This part joins a travelling machine table to its ball nut, and has to reach round a fixed sheet cover that lies over the whole screw. From the screw's axis, the cover is 90 mm wide and fills the height from 29 to 47 mm; the table's mounting face, with a 3 mm fitted spacer on it, is 60 mm up, with M8 screws 56.5 mm to each side, 12 and 48 mm behind the nut's flange face. The nut has a 40 mm body and six M6 screws on a 51 mm circle, and a limit sensor below has its face 32 mm under the axis and must see steel 2 mm away. Thrust is 3.8 kN, briefly 7.6 kN; chips and oil are about, and 30 are made a year.

The cover blocks the straight way up, so the housing becomes a yoke: a body round the nut, a bridge under the cover and an ear up each side. It is milled from bright S235 bar, 60 mm long, since a welded yoke would need the same machining afterwards.

Between the ears there is 96 mm, which leaves 3 mm each side of the cover. The bridge's top is 25 mm above the axis, 4 mm below the cover's edges. The ears are 17 mm thick, just enough for M8 threads, and end at 60 mm. Each takes half of the peak thrust, which bends it along its 60 mm length. The thrust acts on the screw's axis, 60 mm below the ear's bolted end, where the stress is greatest: 3800 x 60/(17 x 60²/6) = 22 MPa.

Below the bridge the body narrows to 64 mm, which still leaves 3.5 mm outside the nut's M6 threads. Its flat underside is 30 mm below the axis, so the sensor reads it directly and no separate flag is needed.

CAD program (build123d, mm):

```python
"""Y nut housing. The origin lies on the screw's axis at the nut's flange face; z runs along the screw into the housing, and y points up to the table."""

import math
from functools import cache
from build123d import *

DOWN = (0, 0, -1)
BACK = (0, 1, 0)
HIGH = (Align.CENTER, Align.CENTER, Align.MAX)
BOTH = (-1, 1)
PITCH = {3: 0.5, 4: 0.7, 5: 0.8, 6: 1, 8: 1.25, 10: 1.5}
STOCK = 3.5
LEAD_IN = 0.5
FIT_T = 3  # a spacer is ground to the gap that is measured at assembly, within 0.5 of this
CROSS_H = 70
CROSS_Z = 516
DECK_Z = CROSS_Z + CROSS_H
RAIL_BEAM = 70
Y_STRIP_T = 15 - STOCK
Y_STRIP_Z = DECK_Z + RAIL_BEAM
SPINE_T = 20 - STOCK
BLOCK = {20: dict(w=44, h=30, gap=4.6, long=77.5, steel=50.5, holes=(36, 32), deep=6), 25: dict(w=48, h=40, gap=5.5, long=84, steel=58, holes=(35, 35), deep=8)}
BIG = dict(d=25, lead=10, journal=20, journal_l=51, thread_l=15, end=17, end_l=25,  # X and Y
           nut=40, nut_l=85, flange=62, flange_t=12, flats=48, circle=51,  # DIN 69051 flanged nut
           bearing=42, bearing_w=12, ring=27, shoulder=34, wall=12, cap_screw=5, cap_holes=38, spacer=25, spacer_l=13, lock=32, lock_t=12,  # 7004 pair
           height=42, rows=22, coupling=40, coupling_l=50, coupling_at=52, gear_at=118,
           frame=80, gear_l=86, adaptor_l=42, pilot=60, gear_circle=70, shaft=20, shaft_l=36,  # planetary gearbox, frame 80
           motor_l=112, motor_pilot=70, motor_circle=90, motor_shaft=19, motor_shaft_l=35, screw=6, flange_l=8)  # 750 W servo
SMALL = dict(d=20, lead=5, journal=15, journal_l=44, thread_l=12, end=12, end_l=20,  # Z
             nut=36, nut_l=51, flange=58, flange_t=10, flats=44, circle=47,
             bearing=35, bearing_w=11, ring=22.7, shoulder=29, wall=10, cap_screw=4, cap_holes=33, spacer=20, spacer_l=11, lock=25, lock_t=9,  # 7202 B pair
             height=31, rows=18, coupling=30, coupling_l=40, coupling_at=46, gear_at=100,
             frame=60, gear_l=75, adaptor_l=36, pilot=40, gear_circle=52, shaft=14, shaft_l=30,  # planetary gearbox, frame 60
             motor_l=125, motor_pilot=50, motor_circle=70, motor_shaft=14, motor_shaft_l=30, screw=5, flange_l=8)  # 400 W servo with brake
DRIVE = {25: BIG, 20: SMALL}
NUT_ANGLES = (0, 45, 135, 180, 225, 315)
HOUSING_L = 60
HOUSING_TOP = 26
HOUSING_BOLTS = 48
HOUSING_ROWS = (28, 50)
YOKE_W, YOKE_EAR, YOKE_WAIST, YOKE_BRIDGE, YOKE_ROWS = 130, 17, 64, (5, 25), (12, 48)  # the Y nut housing reaches round the screw's cover
Z_HOUSING_FRONT = 23.5
WING_SCREWS = 110
WING_ROWS = (13, 35)
SENSOR_H = 10
SENSOR_GAP = 2
PAD_Z = Y_STRIP_Z + Y_STRIP_T + BLOCK[25]["h"]
Y_AXIS_Z = DECK_Z + SPINE_T + BIG["height"]


def spot(origin, way, x_dir=None):
    """A place whose z axis points along way."""
    return Location(Plane(origin, x_dir=x_dir, z_dir=way))


def facing(way, points):
    return [spot(p, way) for p in points]


def ring(d, angles, z=0):
    return [(d / 2 * math.cos(math.radians(a)), d / 2 * math.sin(math.radians(a)), z) for a in angles]


def tap(holes, d, depth):
    """Blind threads: the core hole runs three pitches deeper."""
    with Locations(*holes):
        Cylinder(d / 2, depth, align=HIGH, mode=Mode.SUBTRACT)
        Cylinder(round(d - PITCH[d], 1) / 2, depth + 3 * PITCH[d], align=HIGH, mode=Mode.SUBTRACT)


def lead_in(part, d, z):
    """Chamfers the mouth of a round seat."""
    chamfer([e for e in part.edges().filter_by(GeomType.CIRCLE) if abs(e.radius - d / 2) < 0.01 and abs(e.arc_center.Z - z) < 0.01], LEAD_IN)


def mirrored(half):
    """An outline from its right half."""
    return [*half, *[(-x, y) for x, y in reversed(half)]]


def nut_holes(size):
    return facing(DOWN, ring(DRIVE[size]["circle"], NUT_ANGLES))


HOUSING_UNDER, YOKE_TOP = BIG["height"] - SENSOR_H - SENSOR_GAP, PAD_Z - FIT_T - Y_AXIS_Z  # the sensors see the face underneath
HOUSING_HOLES = {axis: facing(BACK, [(s * across / 2, top, z) for s in BOTH for z in rows]) for axis, across, top, rows in (
    ("X", HOUSING_BOLTS, HOUSING_TOP, HOUSING_ROWS), ("Y", YOKE_W - YOKE_EAR, YOKE_TOP, YOKE_ROWS), ("Z", WING_SCREWS, Z_HOUSING_FRONT, WING_ROWS))}


def nut_housing(size, half, length):
    """A block of this half outline, bored and tapped for a flanged ball nut."""
    with BuildPart() as housing:
        with BuildSketch():
            Polygon(*mirrored(half), align=None)
        extrude(amount=length)
        Hole(DRIVE[size]["nut"] / 2)  # H7, for the nut's g6 body
        lead_in(housing, DRIVE[size]["nut"], 0)
        tap(nut_holes(size), 6, 16)
    return housing.part


@cache
def make_y_nut_housing():
    waist, w, ear, (under, over) = YOKE_WAIST / 2, YOKE_W / 2, YOKE_W / 2 - YOKE_EAR, YOKE_BRIDGE
    with BuildPart() as housing:
        add(nut_housing(25, [(waist, -HOUSING_UNDER), (waist, under), (w, under), (w, YOKE_TOP), (ear, YOKE_TOP), (ear, over)], HOUSING_L))
        tap(HOUSING_HOLES["Y"], 8, 17)
    return housing.part


result = make_y_nut_housing()
```
